This shaft joins motor, brake and strain wave gear in a robot joint. A Ø26 cable tube passes through it.

Distances run rearward from the front bearing's front face.
- Ball bearings, 40 mm bore, 7 wide: at 0 and at 111.5 mm.
- Wave generator, bore Ø42.5: 8.5 to 24.5 mm, pressed on.
- Oil seal for Ø50: 49.5 to 54.5 mm.
- Motor rotor, bore Ø50: 66 to 102 mm, pressed on from the rear.
- Brake disc, bore Ø35 with two flats 33 apart: 123.1 to 134.5 mm. It must slide freely, with 1 mm of float each way.
- Encoder ring, bore Ø35: from 135.5 mm. It stops, through a shim, on the shaft's end at 139 mm.
- Motor peak 16 Nm, brake 9 Nm, 2000 rpm, thrust up to 370 N.
- Need: 4,000 a year.

Everything sits on one axis, so I turn the shaft from hollow 42CrMo4 bar and grind all seats. Hardening is induced only under the seal, where a lip rubs.

A Ø54 collar between seal land and rotor gives the rotor its stop. From there the diameters fall toward both ends: 50, 42.6 and 40 to the front, and 50, 42.5, 40 and 35 to the rear. Each piece passes freely over the seats before its own. But the seal must then climb onto its Ø50 land, where a plain 0.3 mm chamfer would start only at Ø49.4 and could cut the lip. So that edge has a smooth 20° lead-in from Ø46.5 to Ø50, 4.8 mm long; it still leaves the wave generator a stop 2 mm high. Rotor and wave generator have 0.03 mm of grip on the radius.

The bore is Ø30, which leaves 2 mm round the cable tube. Two milled flats, 32.93 mm apart, drive the brake disc with a little play. They start at 122 mm, so the disc has its float. The wall there is about 1.5 mm, the thinnest in the shaft, yet 9 Nm of braking shears it by only about 4 MPa.

CAD program (CadQuery, mm):

```python
"""Large motor shaft. The front bearing's front face lies at z = -5, and +z points rearward."""

import cadquery as cq

SLIP = 0.035
BEARING_FIT = 0.005
BOND = 0.03
SEAM_GAP = 1
RING_HUB = 6
RING_SEAT = 3.5
BRAKE_PLATE = 1.5
DISC_FLOAT = 1
SEAL_LEAD = (1.75, 4.8)  # smooth 20 degree lead-in for the seal's lip: on the radius, and along the shaft


class Kit:
    """Shaft, bearings, encoders and board of a drive"""

    def __init__(self, shaft_bore, bearing, seal, tail, grip):
        self.shaft_bore = shaft_bore
        self.bearing = bearing  # number, bore, outside, width
        self.seal = seal  # bore, outside, width
        self.tail = tail  # of the shaft, under the brake: diameter, width across its two flats
        self.grip = grip  # of wave generator and rotor on their ground seats, on the radius


ARM_KIT = Kit(30, (6808, 40, 52, 7), (50, 62, 5), (35, 33), 0.03)


class Size:
    """One of the three joint sizes. Along a drive, z = 0 is the housing's mouth and +z points into the housing."""

    def __init__(self, kit, rim, stack, cam, motor, brake):
        self.kit = kit
        self.rim = rim  # the gear's bright flange between housing and band
        self.stack = stack  # lengths of outer ring, flexspline flange, seal plate, carrier flange
        self.cam = cam  # width of the wave generator
        self.motor = motor  # stator outside, stator bore, stack length, end turns
        self.brake = brake  # radius, length, screw circle radius, screw length

    z_out = property(lambda s: -s.rim - SEAM_GAP)
    z_front = property(lambda s: s.z_out + 1)
    z_cam = property(lambda s: s.z_front + s.kit.bearing[3] + 1.5)
    z_plate = property(lambda s: s.stack[0] + s.stack[1])
    z_carrier = property(lambda s: s.z_plate + s.stack[2])
    z_stator = property(lambda s: s.z_carrier + 2 + s.motor[3])
    z_wall = property(lambda s: s.z_stator + s.motor[2] + s.motor[3] + 1.5)
    z_brake = property(lambda s: s.z_wall + s.kit.bearing[3] + 3)
    z_flats = property(lambda s: s.z_brake + BRAKE_PLATE - DISC_FLOAT)
    z_rings = property(lambda s: s.z_brake + s.brake[1])
    z_tail = property(lambda s: s.z_rings - RING_HUB + RING_SEAT)


LARGE = Size(ARM_KIT, rim=5, stack=(42, 4, 5, 7), cam=16, motor=(115, 74, 36, 8), brake=(44, 20, 40, 25))


def half_section(*rows):
    """A sketch to revolve about Z. Rows are (r, z) or (r, z, chamfer)."""
    spots = []
    for k, row in enumerate(rows):
        here = cq.Vector(*row[:2])
        if len(row) > 2:
            for other in (rows[k - 1], rows[(k + 1) % len(rows)]):
                spots.append(here + (cq.Vector(*other[:2]) - here).normalized() * row[2])
        else:
            spots.append(here)
    return cq.Workplane("XZ").polyline([(p.x, p.y) for p in spots]).close()


def cam_bore(s):
    return s.kit.bearing[1] + 2.5


def shaft_seats(s):
    """Radius, start and end of the ground seats: front bearing, wave generator, seal, rotor, rear bearing, tail."""
    k = s.kit
    journal, land, step = k.bearing[1] / 2 + BEARING_FIT, k.seal[0] / 2, s.z_front + k.bearing[3]
    return [(journal, s.z_front, step), (cam_bore(s) / 2 + k.grip, step, s.z_cam + s.cam), (land, s.z_cam + s.cam, s.z_stator - 3),
            (land + k.grip, s.z_stator, s.z_stator + s.motor[2]), (journal, s.z_wall, s.z_brake), (k.tail[0] / 2 - BOND / 2, s.z_brake, s.z_tail)]


def motor_shaft_section(s):
    front, cam, seal, rotor, rear, hub = ([(r, z0), (r, z1)] for r, z0, z1 in shaft_seats(s))
    bore, collar, neck, edge = s.kit.shaft_bore / 2, s.kit.seal[0] / 2 + 2, cam_bore(s) / 2, 0.3
    (land, start), (rise, length) = seal[0], SEAL_LEAD
    return half_section(
        (bore, s.z_front, 0.3), (*front[0], edge), front[1], (*cam[0], edge), cam[1], (land - rise, start), (land, start + length), seal[1], (collar, seal[1][1], 0.3), (collar, s.z_stator, 0.3),
        rotor[0], (*rotor[1], edge), (neck, rotor[1][1]), (neck, s.z_wall), rear[0], (*rear[1], (rear[1][0] - hub[0][0]) / 4), hub[0], (*hub[1], edge), (bore, s.z_tail, 0.3))


s = LARGE

shaft = motor_shaft_section(s).revolve(360, (0, 0), (0, 1))

# flats that drive the brake disc
flats = (
    cq.Workplane("XY", origin=(0, 0, s.z_flats))
    .rarray(s.kit.tail[1] - 2 * SLIP + 5, 1, 2, 1)
    .rect(5, s.kit.tail[0])
    .extrude(s.brake[1])
)

result = shaft.cut(flats)
```
